When our small humanoid falls on its back, the rear edges of its pelvis plate and deck must take the blow, not the electronics between and above them. This prop keeps the two plates apart near one corner. For the fall, take ten times the robot's weight: 280 N squeezing the plates together.

Heights are from the pelvis plate's top. The deck's underside is at 50.5 mm, and the deck is 4 mm thick. Both plates have a slot 10.4 mm wide and 4.4 mm front to back, one above the other; the lower is 3.4 mm deep, the upper goes through. Six millimetres in front of the slots' middle, each plate has a screw hole: M3 from above, reaching 4 mm below the deck, and a 2.9 mm tapping screw from below, reaching 10 mm up. The deck is taken off for service. One per robot, 50 a year.

The prop works in compression, and must not shift when the blow comes at a slant. I make it 10 x 12 mm in section and 50.5 mm long between its shoulders, with a tenon 4 mm deep and 3 mm high at each end. The tenons take the sideways push in the plates' slots, so the screws only hold the plates down.

It is printed in ABS on its rear face, with the layers along its length. The middle is a channel open to the front, with 1.6 mm walls. That leaves 120 - 6.8 x 10.4 = 49 mm², and 280 N makes 5.7 MPa on average. The plates press on the shoulders only, whose middle lies 3.1 mm in front of this section's centroid. With a section modulus of 97 mm³ at the front edges, the bending adds 280 x 3.1 / 97 = 9 MPa there. The peak is about 15 MPa, and ABS yields at about 40.

The ends stay solid for the screws. The deck comes off for service, so its screw gets a heat-set M3 insert; the lower one is seldom undone and cuts its thread in a 2.3 mm hole. Chamfers of 0.5 mm lead the tenons in.

The model, in CadQuery:

```python
"""Guard pillar. Origin on the pelvis plate, under the middle of the pillar's rear face; the robot faces -y."""

import cadquery as cq

HIP_Z = 452
LEAD_IN = 0.5
PILOT = 2.3  # for 2.9 mm tapping screws
INSERT_M3 = (3, 4, 5.7)
INSERT_ROOM = 2  # holes go this much deeper than their inserts
SKIN = 1.6
WINDOW_R = 3  # the corners of a plain window
HOLDER_TAIL = 48
PELVIS_Z = (HIP_Z + HOLDER_TAIL, HIP_Z + HOLDER_TAIL + 6)
PILLAR, TENON = (10, 12), (4, 3)  # the pillar's section; depth and height of a tenon
DECK_Z = (556.5, 560.5)
SCREW_Y = -(TENON[0] + PILLAR[1]) / 2  # in front of the tenons
PILOT_DEPTH = 12  # for a screw 13 long through 2 or 3 mm

GUARD_H = DECK_Z[0] - PELVIS_Z[1]

# A prop under the deck: a tenon locates it, and a screw draws the deck down on its shoulder.
tenons = (
    cq.Workplane("XY", origin=(0, -TENON[0] / 2, -TENON[1]))
    .rect(PILLAR[0], TENON[0])
    .extrude(GUARD_H + 2 * TENON[1])
    .faces("<Z or >Z")
    .edges()
    .chamfer(LEAD_IN)
)

channel = (PILOT_DEPTH + SKIN, GUARD_H - INSERT_M3[2] - INSERT_ROOM - SKIN)
window = (
    cq.Workplane("XZ", origin=(0, -SKIN, sum(channel) / 2))
    .rect(PILLAR[0] - 2 * SKIN, channel[1] - channel[0])
    .extrude(PILLAR[1])
    .edges("|Y")
    .fillet(WINDOW_R)
)

pillar = (
    cq.Workplane("XY", origin=(0, -PILLAR[1] / 2, 0))
    .rect(*PILLAR)
    .extrude(GUARD_H)
    .union(tenons)
    .copyWorkplane(cq.Workplane("XY", origin=(0, SCREW_Y, GUARD_H)))
    .circle(INSERT_M3[1] / 2)
    .cutBlind(-(INSERT_M3[2] + INSERT_ROOM))
    .copyWorkplane(cq.Workplane("XY", origin=(0, SCREW_Y, 0)))
    .circle(PILOT / 2)
    .cutBlind(PILOT_DEPTH)
    .cut(window)
)

result = pillar
```
